The poppet carries the seat ring of a vacuum valve and moves 4 mm up from its seat. Heights are upwards from its lower face; when shut, the seat is 0.15 mm below that face.

- Ring: 21.5 x 1.5 O-ring, to be squeezed 20% and kept from falling out.
- A separate disc forms the inner half of the ring's groove, with a 45° flank 1.05 high. Its 13.97 mm hub ends at 2.55. Two holes through the disc, 17 mm apart, lead to the lower port.
- No gas may stay trapped beside the ring.
- Stem: 7.94 mm across, its lower end at 2.55.
- Bellows: 0.1 mm wall, standing at 4.3. Its flat cuff has a 25.7 mm bore and is 27.7 mm outside. The joint must be helium tight.
- Spring: 13.3 mm inside, 16.5 outside, seated at 4.55, 54 to 60 N.
- The chamber round it is 37 mm across, and gas must pass.
- High vacuum, no grease; 3,000 a year.

Everything is round and the bellows must be welded on, so I turn the poppet from 316L bar and passivate it.

The outer flank of the ring's groove leans at 45° to match the disc. Together they leave a 1.2 mm throat, which holds the 1.5 mm cord. The groove is 1.05 mm deep; with the 0.15 mm gap to the seat that leaves 1.2 mm for the cord, a squeeze of 20%.

Each corner of the groove has its own way out. A 1 mm hole from the rim reaches the outer corner. Behind the disc, a relief 21.2 mm across and 0.5 deep joins the inner corner to the disc's holes.

A 0.1 mm bellows cannot be welded to a thick rim without burning. A groove 1 mm wide and 1 mm deep below the top edge therefore leaves a lip only 0.6 mm thick. A step 0.25 mm high centres the cuff.

The 13.1 mm hub centres the spring and lengthens the stem's seat. The rim is 28 mm across, which leaves 4.5 mm all round for gas.

CAD program (CadQuery, mm):

```python
"""Poppet. z = 0 is the rim, which carries the dovetail's outer flank."""

from math import radians, tan
import cadquery as cq

EDGE = 0.3  # broken edges
LEAD_IN = 0.6  # where pieces are pushed together
SEAT_RING = (21.5, 1.5)
DOVETAIL_W, DOVETAIL_H, DOVETAIL_ANGLE = 1.2, 1.05, 45  # throat, depth and flanks
DOVETAIL_LIP_R, DOVETAIL_ROOT_R = 0.15, 0.2
DOVETAIL_VENT_D, DOVETAIL_VENT_L = 1, 1.5  # from the poppet's rim into the groove's outer corner
SEAL_D = sum(SEAT_RING)
POPPET_D, POPPET_T, RIM_EDGE = 28, 4.3, 0.6
HUB_D, HUB_H = 13.1, 2  # centres the spring
LIP_T, LIP_GROOVE_W, LIP_ROOT_D = 0.6, 1, 26  # thin weld lip for the bellows' lower end
CUFF_D, CUFF_STEP = 25.7, 0.25  # bore of the bellows' cuff, and the step that centres it
RETAINER_HUB_D = 14
RETAINER_H = 2.55
RELIEF_D = 21.2
RELIEF_H = 0.5
STEM_D = 8
SLIP = 0.1  # play of the bellows' cuff on its step
FLANK = tan(radians(DOVETAIL_ANGLE))
MOUTH_W = DOVETAIL_W - 2 * DOVETAIL_LIP_R * (1 / tan(radians(45 - DOVETAIL_ANGLE / 2)) - 1)  # between the dovetail's lips before they are rounded


def section(points):
    """Half section of a round piece, from (diameter, height) points; a third number rounds that corner."""
    corners = [(d / 2, z) for d, z, *_ in points]
    sketch = cq.Sketch().polygon(corners + corners[:1])
    for d, z, radius in [point for point in points if len(point) == 3]:
        sketch.reset().vertices(cq.selectors.NearestToPointSelector((d / 2, z, 0))).fillet(radius)
    return sketch.reset()


mouth, lip, top, relief = SEAL_D + MOUTH_W, POPPET_T - LIP_T, POPPET_T + HUB_H, DOVETAIL_H + RELIEF_H
profile = section([(mouth, 0, DOVETAIL_LIP_R), (POPPET_D - 2 * RIM_EDGE, 0), (POPPET_D, RIM_EDGE), (POPPET_D, lip - LIP_GROOVE_W), (LIP_ROOT_D, lip - LIP_GROOVE_W),
                   (LIP_ROOT_D, lip), (POPPET_D, lip), (POPPET_D, POPPET_T), (CUFF_D - SLIP, POPPET_T), (CUFF_D - SLIP, POPPET_T + CUFF_STEP),
                   (HUB_D, POPPET_T + CUFF_STEP), (HUB_D, top - EDGE), (HUB_D - 2 * EDGE, top),
                   (STEM_D + 2 * LEAD_IN, top), (STEM_D, top - LEAD_IN), (STEM_D, RETAINER_H), (RETAINER_HUB_D, RETAINER_H), (RETAINER_HUB_D, relief),
                   (RELIEF_D, relief), (RELIEF_D, DOVETAIL_H), (mouth + 2 * DOVETAIL_H * FLANK, DOVETAIL_H, DOVETAIL_ROOT_R)])
poppet = cq.Workplane("XZ").placeSketch(profile).revolve(360, (0, 0, 0), (0, 1, 0))
vent = cq.Workplane("XZ", origin=(0, POPPET_D / 2, DOVETAIL_H)).circle(DOVETAIL_VENT_D / 2).extrude(DOVETAIL_VENT_L)

result = poppet.cut(vent)
```
